A relay coil's fine wire can't go straight into a circuit board, so each end of the winding gets a small tag. There are 48,000 a year, two for each relay.

Origin: board top at the tag's centre, z up. The plastic bobbin has an ear above, 3 mm wide in y, with its underside at z 4.4. A blind hole goes 2 mm up into it, 0.76 mm in y by 0.46 mm in x. Below, the tag passes the relay's base, z 0 to 1.6, through a 1.2 mm hole, and then the 1.6 mm board through a 1.3 mm hole, where it is soldered.

The winding's end, 0.335 mm enamelled wire, is wrapped on by hand and soldered beside the ear, toward -y. On that side a wall of the base begins at y -7.5, and the steel yoke comes within 1.1 mm of the tag's centre plane at y -4.5.

The current is 0.48 A continuously and 4.5 A for 6 ms at each pull-in.

The tag has two jobs, a pin for the board and a post for the wire, and a flat pin with a side arm does both. It is stamped from 0.5 mm brass and tinned, since pin and arm are both soldered.

The pin is 0.8 x 0.5 mm, 0.04 mm over the bobbin's hole each way, so it holds by its own grip while the wire is wrapped. It stops 0.1 mm short of the hole's end. The post's upper edge meets the ear instead and sets the depth. The lower tip is narrowed to find the holes and ends 1.4 mm below the board, enough for a solder joint.

The post reaches 4.5 mm from the pin's middle, of which 3 mm is clear of the ear: room for about eight turns of wire. It ends 3 mm before the base's wall, and its flat side keeps about 0.9 mm from the yoke before the wire goes on.

Current doesn't decide the section: 0.48 / 0.4 = 1.2 A/mm2 in holding, and 11 A/mm2 for only 6 ms.

CAD program (OpenSCAD, mm):

```openscad
// Coil tag. Origin and z are as in the product, but the post is drawn along +x: fitted, the tag is turned -90 degrees about z, so that the post points to -y.

$fn = 96;

FOOT_Z = 2.4;
FOOT_SHEET = 1;
YOKE_SHEET = 3;
YOKE_Z = FOOT_Z + FOOT_SHEET;
BOBBIN_Z = YOKE_Z + YOKE_SHEET;
COIL_TAG = [0.8, 0.5];
COIL_TAG_Z = [BOBBIN_Z - 0.1, -3];
WRAP_POST = 4.5;
EAR_Z = BOBBIN_Z - 2;

// A flat leg or tab from its root down to its tip, which has a lead-in.
module pointed(wide, middle, span, lead) {
    left = middle - wide / 2;
    right = middle + wide / 2;
    root = span[0];
    tip = span[1];
    polygon([
        [left, root], [left, tip + lead], [left + lead, tip],
        [right - lead, tip], [right, tip + lead], [right, root]
    ]);
}

wide = COIL_TAG[0];
thick = COIL_TAG[1];

// pressed in from below as far as its post, round which the winding's end is wrapped and soldered
module tag() {
    rotate([90, 0, 0])
        linear_extrude(height = thick, center = true)
            union() {
                pointed(wide, 0, COIL_TAG_Z, wide / 5);
                translate([0, EAR_Z - wide]) square([WRAP_POST, wide]);
            }
}

tag();
```
